A keg coupler's lever is held down by a small sliding bolt, and that's your part. Take the trigger's pivot as datum, x towards the post, z up, in mm.

The post has a square tooth, 9 wide: underside at z 3.43, edge at x 12.4. The bolt must go at least 1.5 under it and come clear when withdrawn. The tooth presses down on it with 270 N for weeks at a time. The lever supports it from below at x 9.3 to 11.9, z -5.54, in a channel 8.4 wide, and from above at x -8.8 to -6.2, z 5.1. The trigger's 6 mm pin crosses its path and must not carry load. The trigger moves it from -0.66 to +2.55 through a socket 4.2 wide, 9.5 below the pivot. It gets wet with beer. We need 20,000 a year.

With 270 N on it for weeks, this should be steel. All its features fit in one side profile, 8 mm wide, so it can be pressed and sintered in stainless to a single level, with no machining.

The bolt is 23.8 mm long. Shot forward, it lies 2.4 mm under the tooth; less its 0.3 mm edge radius, that is 2.1 × 8 mm, or 16 MPa. The nose is stepped down to z 3.4 to pass under the tooth, while the body behind it rises to z 5 and meets the upper support. The load acts less than 2 mm beyond the lower support, so bending is small.

A slot 6.3 mm wide and about 10 mm long lets the pin through with play over the whole travel, which keeps the load off it. Below hangs a round knob, 4 mm across, that can roll in the trigger's socket as the trigger swings.

The part in OpenSCAD (millimetres):

```openscad
// Latch. The trigger pin passes freely through its slot.

$fn = 96;

PIVOT_AT = 54.5;
PIVOT_D = 6; // shank of the trigger pin
POST_R = 42.2;
LATCH_W = 8;
LATCH_NOSE = 3.4;
LATCH_TOP = 5;
LATCH_BOTTOM = -5.5;
LATCH_TAIL = -11.5;
KNOB_Z = -9.5; // by which the trigger moves it
KNOB_R = 2;
ENGAGED = -15;
SQUEEZED = 4;
NOTCH_Z = -7.3;

function latch_travel(trigger) = KNOB_Z * tan(trigger);

tip = PIVOT_AT - POST_R;
back = latch_travel(SQUEEZED);
out = latch_travel(ENGAGED);
step = tip - out - 0.6;
leg = [
    [-3.5, LATCH_BOTTOM],
    [-1.7, NOTCH_Z + 0.1],
    [-1.7, KNOB_Z],
    [1, KNOB_Z],
    [1, LATCH_BOTTOM - 0.8],
    [1.8, LATCH_BOTTOM]
];

function polar(r, a) = r * [cos(a), sin(a)];

// Quarter arc that rounds a square corner, counterclockwise from angle a
function fillet(corner, r, a) =
    let (centre = corner - polar(r, a) - polar(r, a + 90), n = $fn / 4)
    [for (i = [0:n]) centre + polar(r, a + 90 * i / n)];

module latch() {
    polygon(concat(
        fillet([LATCH_TAIL, LATCH_TOP], 0.5, 90),
        [[LATCH_TAIL, 1], [LATCH_TAIL + 5, LATCH_BOTTOM]],
        leg,
        fillet([tip, LATCH_BOTTOM], 0.8, 270),
        fillet([tip, LATCH_NOSE], 0.3, 0),
        [[step, LATCH_NOSE], [step - 1.7, LATCH_TOP]]
    ));
}

module knob() {
    translate([0, KNOB_Z]) circle(r = KNOB_R);
}

module slot() {
    hull()
        for (x = [-out - 0.3, -back + 0.3])
            translate([x, 0]) circle(d = PIVOT_D + 0.3);
}

rotate([90, 0, 0])
    linear_extrude(height = LATCH_W, center = true)
        difference() {
            union() {
                latch();
                knob();
            }
            slot();
        }
```
